A three-blade mower deck throws its clippings out at the rear, between the drive wheels. This part forms the roof and sides of that outlet.

Datum: centreline, rear face of the deck's rear walls, level of the skirts' lower edge; x forward, z up.

- The deck's rear panel slopes down rearward at 22°. Its underside is at z 116 where x is 143. From there back to the rear walls it is cut away, 283 mm to each side.
- The rear walls are 4 mm steel and begin at y ±283.
- Two rubber flaps, each 270 mm wide, carry the roof on rearward and down at the same slope. Each has two M6 bolts 220 mm apart, its middle at y ±136.
- Axle parts pass over at z 148, between x −92 and −32.
- It must stop stones from the blades.
- Welded to the deck, then coated. 20 a year.

Stones and wet grass both hit this part, so I fold it from 3 mm S235, laser cut, which welds straight to the deck.

The roof stays level at z 116, where the deck's slope meets it, so the tunnel doesn't narrow toward its mouth. It is 560 mm wide inside, as much as the opening allows with a 3 mm wall on each side, and its upper face stays 29 mm under the axle parts.

The side walls reach down to the skirts' edge only from the rear walls backward. Farther forward they would stand in the stream from the outer blades. There they are cut back along the deck's slope, and never hang less than 24 mm below the roof, to keep its edges stiff.

At the rear a 40 mm lip turns down by 22°, in line with the flaps. It is 544 mm wide, clear of the corner bends, and has four 6.6 mm holes 14 mm from its edge. Thrown stones are to be tested.

The model, in CadQuery:

```python
"""Chute. Roof and walls of the discharge tunnel. x runs forward and z up; the brief's datum lies at (352, 0, 127)."""

import math
import cadquery as cq

LEFT, RIGHT = 1, -1
SIDES = (LEFT, RIGHT)
CLEAR = {3: 3.4, 4: 4.5, 5: 5.5, 6: 6.6, 8: 9, 10: 11, 12: 13, 16: 17}
DECK_Z = 277
DECK_T = 4
SKIRT_Z = 127
CREASE_X, DECK_REAR_X, DECK_SLOPE = 570, 352, 22
CHUTE_X, CHUTE_HALF, CHUTE_T, CHUTE_LIP = (320, 495), 283, 3, 40  # the discharge tunnel ahead of the drive wheels
CHUTE_Z = DECK_Z - DECK_T - (CREASE_X - CHUTE_X[1]) * math.tan(math.radians(DECK_SLOPE))
FLAP_Y = 136
STRIP_SCREW = 110
BEND_R = 4  # inside radius


def polar(length, degrees, start=(0, 0)):
    return start[0] + length * math.cos(math.radians(degrees)), start[1] + length * math.sin(math.radians(degrees))


def tan(degrees):
    return math.tan(math.radians(degrees))


def chute_lip():
    """The upper face of the tunnel's lip, in line with the flap's screws; its y runs forward and up."""
    x, z = polar(14 - CHUTE_LIP, DECK_SLOPE, (CHUTE_X[0] - 8, CHUTE_Z))
    x, z = polar(CHUTE_T, DECK_SLOPE + 90, (x, z))
    return cq.Plane(origin=(x, 0, z), xDir=(0, -1, 0), normal=(-tan(DECK_SLOPE), 0, 1))


(rear, front), half, wall_x = CHUTE_X, CHUTE_HALF - CHUTE_T, DECK_REAR_X + DECK_T
nose, knee = front - DECK_T * math.sin(math.radians(DECK_SLOPE)), (rear - 8, CHUTE_Z)

# roof and walls
tunnel = (
    cq.Workplane("XY", origin=(rear, 0, SKIRT_Z))
    .box(nose - rear, 2 * half, CHUTE_Z - SKIRT_Z, centered=(False, True, False))
    .edges("|X and >Z")
    .fillet(BEND_R)
)
hood = (
    cq.Workplane("XY", origin=(rear, 0, SKIRT_Z))
    .box(nose - rear, 2 * CHUTE_HALF, CHUTE_Z + CHUTE_T - SKIRT_Z, centered=(False, True, False))
    .edges("|X and >Z")
    .fillet(BEND_R + CHUTE_T)
    .cut(tunnel)
)

# the walls are cut away below the deck's slope
below_deck = (
    cq.Workplane("XZ")
    .polyline([
        (wall_x, SKIRT_Z - 1),
        (wall_x, CHUTE_Z - (front - wall_x) * tan(DECK_SLOPE)),
        (front - 24 / tan(DECK_SLOPE), CHUTE_Z - 24),
        (front, CHUTE_Z - 24),
        (front, SKIRT_Z - 1),
    ])
    .close()
    .extrude(400, both=True)
)

# the lip, bent down from the rear of the roof
tip = polar(-CHUTE_LIP, DECK_SLOPE, knee)
knee_top = (knee[0] - CHUTE_T * tan(DECK_SLOPE / 2), CHUTE_Z + CHUTE_T)
lip = (
    cq.Workplane("XZ", origin=(0, half - 8, 0))
    .polyline([
        tip,
        knee,
        (rear + 10, CHUTE_Z),
        (rear + 10, CHUTE_Z + CHUTE_T),
        knee_top,
        polar(CHUTE_T, DECK_SLOPE + 90, tip),
    ])
    .close()
    .extrude(2 * (half - 8))
    .edges(cq.selectors.NearestToPointSelector((knee[0], 0, knee[1])))
    .fillet(BEND_R)
    .edges(cq.selectors.NearestToPointSelector((knee_top[0], 0, knee_top[1])))
    .fillet(BEND_R + CHUTE_T)
)

result = (
    hood.cut(below_deck)
    .union(lip)
    .copyWorkplane(cq.Workplane(chute_lip()))
    .pushPoints([(s * FLAP_Y + k * STRIP_SCREW, 0) for s in SIDES for k in SIDES])
    .hole(CLEAR[6])
)
```
